Between the cold bowl of a centrifuge, its deck and its closed lid, air and condensate must be kept in at settings from -11 to 40 °C, and the joint is wiped with 70% ethanol. All parts are round about the rotor axis, with heights from the deck's top: the deck is 3.5 mm thick with a 236 mm mouth, the bowl is 226 mm inside with a flat rim 242 mm across at -5 mm and a 4.5 mm radius on the inner edge, and the shut lid's flat liner comes to rest at +6 mm. The lid hinges 142 mm behind the axis and is pushed down by hand 303 mm from the hinge, with at most 15 N for everything; a 211 mm rotor is lifted out through the middle. The part goes in from above once deck and bowl are in place, and 4,000 are made a year.

Closing force decides the shape. A solid ring squeezed by the lid would push back hard, so a thin lip bends instead. It rises inward at about 24 degrees, 1.3 mm thick at the root and 1.0 mm at the tip, and stands 1.5 mm above the liner's closed position. Some 3.5 mm of air stays under the bent tip, so it never goes solid. I estimate 3 N round the ring, or 3 x 142 / 303 = 1.4 N at the hand, still to be tested.

The lip opens towards the chamber, so air thrown outward by the rotor gets under it and presses it on.

A groove grips the deck's edge, and its lower side reaches 3 mm under the deck. A skirt reaches 8 mm into the bowl and is moulded 0.7 mm too large in radius, so it presses on the wall. The 220 mm opening leaves the rotor 4.5 mm all round.

EPDM stands ethanol and stays flexible in the cold; it is moulded in one piece and stretches off its core.

The part in FreeCAD (millimetres):

```python
"""Chamber seal. The origin lies on the bench under the rotor's axis, 216 mm below the deck's top."""

import math

import FreeCAD as App
import Part
from FreeCAD import Vector

DECK = 216
WALL = 3.5
MOUTH_R = 118
LINER_Z = 222
BOWL_R = 113
BOWL_TOP = 211
SKIRT_Z = BOWL_TOP - 8
SEAL_R, SEAL_TOP, LIP_R = 126.5, DECK + 1.5, 114  # the seal's lip rises inward from its rim
LIP_Z, LIP_T = LINER_Z + 1.6, 0.9  # its tip, which the shut lid bends down


def outline(points):
    """A closed face in the XZ plane through (x, z) or (x, z, corner radius)."""
    corners = [Vector(p[0], 0, p[1]) for p in points]
    bends = []  # the start, middle and end of each corner
    for i, p in enumerate(points):
        corner = corners[i]
        if len(p) == 2:
            bends.append((corner, corner, corner))
            continue
        radius = p[2]
        back = (corners[i - 1] - corner).normalize()
        ahead = (corners[(i + 1) % len(corners)] - corner).normalize()
        half = back.getAngle(ahead) / 2
        setback = radius / math.tan(half)
        middle = corner + (back + ahead).normalize() * (radius / math.sin(half) - radius)
        bends.append((corner + back * setback, middle, corner + ahead * setback))
    edges = []
    for i, (start, middle, end) in enumerate(bends):
        edges.append(Part.LineSegment(bends[i - 1][2], start).toShape())
        if len(points[i]) == 3:
            edges.append(Part.Arc(start, middle, end).toShape())
    return Part.Face(Part.Wire(edges))


def revolved(points):
    return outline(points).revolve(Vector(0, 0, 0), Vector(0, 0, 1), 360)


seal = revolved([(110.8, SKIRT_Z), (BOWL_R + 0.9, SKIRT_Z, 0.5), (BOWL_R, BOWL_TOP - 5), (BOWL_R, BOWL_TOP - 0.3, 4.4), (121, BOWL_TOP - 0.3), (121, DECK - WALL), (MOUTH_R, DECK - WALL),
                 (MOUTH_R, DECK), (SEAL_R, DECK), (SEAL_R - 0.5, SEAL_TOP + 1, 1), (LIP_R, LIP_Z, 0.4),
                 (LIP_R - 0.4, LIP_Z - LIP_T, 0.4), (SEAL_R - 1.5, SEAL_TOP, 0.5), (110, SEAL_TOP, 2), (110, BOWL_TOP - 5)])  # one lip in the bowl, one under the lid

result = seal
Part.show(result)
```
